A flat link drives a sliding rod from one side. This part sits on the rod's tail and gives the link its pivot. The datum is its face toward the rod, on the rod's axis.

- Rod: M6 thread, entering 9.5 mm. A 10 mm nut locks against the face.
- Pivot: a shoulder screw, square to the rod, 22 mm behind the datum. Its shoulder and a 12 mm washer seat on a plane 3 mm off the rod's axis. Below that plane come a 1.2 mm neck and M5 thread, 10 mm in all.
- Link: end radius 6 mm, 1.8 mm above the seat, leading away from the rod and swinging 22 degrees each way.
- A fixed plate runs 11 mm from the rod's axis, on the side away from the link.
- Load: 75 N from the link, reversing twice a turn at 120 rpm.
- Make 2,000 a year for dry indoor use.

The seat lies only 3 mm off the axis, so a round bar with one flat does the job and a fork is not needed. I take 12 mm bar in 11SMnPb30, which drills and taps cleanly. It is turned, tapped and parted on the lathe. The flat and cross hole follow on the mill, and the part is zinc-plated.

The bar's 6 mm radius stays well clear of the plate. Under the flat, 9 mm of steel remains for the M5 thread, so the screw's tip stands 1 mm out at the back.

The part is 28 mm long, which leaves 6 mm behind the pivot, as far as the washer reaches. The flat is 13 mm long. Its step is 7 mm from the pivot, so the link's 6 mm end swings past with 1 mm to spare.

The M6 thread is 11.5 mm deep. Its drill point ends 15 mm from the face, leaving 4.5 mm of solid steel before the cross hole.

CAD program (CadQuery, mm):

```python
"""Rod end. The nut's face is z = 0, the bar lies at -Z and its flat looks along +Y."""

import cadquery as cq

ROD_THREAD = 6
END_D, END_L, END_PIN, END_FLAT, END_FLAT_L = 12, 28, 22, 3, 13
END_CHAMFERS = (0.5, 1)
END_DRILL, END_DRILL_L, END_TAP_L = 5, 13.5, 11.5
M5 = 5

end = (
    cq.Workplane("XY")
    .circle(END_D / 2)
    .extrude(-END_L)
    .faces(">Z")
    .chamfer(END_CHAMFERS[0])
    .faces("<Z")
    .chamfer(END_CHAMFERS[1])
)
flat = (
    cq.Workplane("XY")
    .box(END_D, END_D, END_FLAT_L, centered=(True, False, False))
    .translate((0, END_FLAT, -END_L))
)
bore = (
    cq.Workplane("XZ")
    .moveTo(0, 0)
    .lineTo(ROD_THREAD / 2, 0)
    .lineTo(ROD_THREAD / 2, -END_TAP_L)  # M6
    .lineTo(END_DRILL / 2, -END_TAP_L)
    .lineTo(END_DRILL / 2, -END_DRILL_L)
    .lineTo(0, -END_DRILL_L - 0.3 * END_DRILL)
    .close()
    .revolve(360, (0, 0), (0, 1))
)
pin_hole = (
    cq.Workplane("XZ", origin=(0, 0, -END_PIN))
    .circle(M5 / 2)  # tapped for the link screw
    .extrude(END_D, both=True)
)

result = end.cut(flat).cut(bore).cut(pin_hole)
```
